- Drives a saw's blade shaft by a ribbed belt at engine speed. The driven pulley is 63.5 mm in diameter.
- Belt: 16 ribs, PJ section, 610 mm long.
- Engine shaft: 19.05 mm, standing 60 mm out of the engine's face, with a 4.76 mm square key 45 mm long at its end.
- 9.6 Nm at 3,600 rpm, with the shocks of a single-cylinder engine.
- Room along the shaft: from 3 to 64 mm off the engine's face. Room across: 95 mm diameter inside the guard.
- It must not creep along the shaft, and it comes off for service.
- Outdoors, some spray. 800 a year.

Equal speed means an equal pulley, so the diameter is 63.5 mm. The belt pull is 9.6 Nm / 31.75 mm = 302 N, about 19 N a rib.

Aluminium 6061-T6 is strong enough at the key. The force there is 9.6 Nm / 9.5 mm = 1.0 kN on 2.1 x 45 mm, or 11 MPa. I turn the bore and grooves in one chucking, so the ribs run true, and then broach the keyway.

The 16 grooves are 2.34 mm apart and 2.06 mm deep with 40° flanks, so the ribs wedge and don't bottom. They take up the inner 40 mm or so. The remaining length, to 52 mm, is a plain collar for two M8 set screws at right angles. One presses on the key and one on the shaft, which holds the pulley endwise. The screws thus stay clear of the belt.

The part in FreeCAD (millimetres):

```python
"""Engine pulley. z = 0 is its inner end, 8 mm off the engine's face."""

import FreeCAD as App
import Part
from FreeCAD import Vector

CRANK_D = 19.05
CRANK_KEY = 4.76
PULLEY_D = 63.5
PULLEY_L = 52
PULLEY_SCREW = 46
RIBS, RIB_PITCH, RIB_FIRST, GROOVE_TOP, GROOVE_ROOT, GROOVE_DEEP = 16, 2.34, 3, 2, 0.5, 2.06  # ISO 9982 PJ


def spun(*corners):
    """A solid of revolution about z, from (radius, z) corners."""
    points = [Vector(radius, 0, z) for radius, z in corners]
    profile = Part.Face(Part.makePolygon(points + points[:1]))
    return profile.revolve(Vector(0, 0, 0), Vector(0, 0, 1), 360)


def grooved(radius):
    """The flanks of the belt's grooves, from the pulley's inner end."""
    steps = ((-GROOVE_TOP / 2, 0), (-GROOVE_ROOT / 2, GROOVE_DEEP), (GROOVE_ROOT / 2, GROOVE_DEEP), (GROOVE_TOP / 2, 0))
    return [(radius - deep, RIB_FIRST + k * RIB_PITCH + along) for k in range(RIBS) for along, deep in steps]


def pulley(bore, key, key_top):
    r = PULLEY_D / 2
    body = spun((bore / 2, 0.5), (bore / 2 + 0.5, 0), (r - 0.5, 0), (r, 0.5), *grooved(r), (r, PULLEY_L - 0.5), (r - 0.5, PULLEY_L), (bore / 2, PULLEY_L))
    body = body.cut(Part.makeBox(key_top, key, PULLEY_L, Vector(0, -key / 2, 0)))
    for direction in (Vector(1, 0, 0), Vector(0, 1, 0)):
        body = body.cut(Part.makeCylinder(8 / 2, PULLEY_D, Vector(0, 0, PULLEY_SCREW), direction))
    return body


CRANK_KEY_TOP = CRANK_D / 2 + 2.1
CRANK_HUB = (CRANK_D, CRANK_KEY + 0.05, CRANK_KEY_TOP + 0.3)

result = pulley(*CRANK_HUB)
Part.show(result)
```
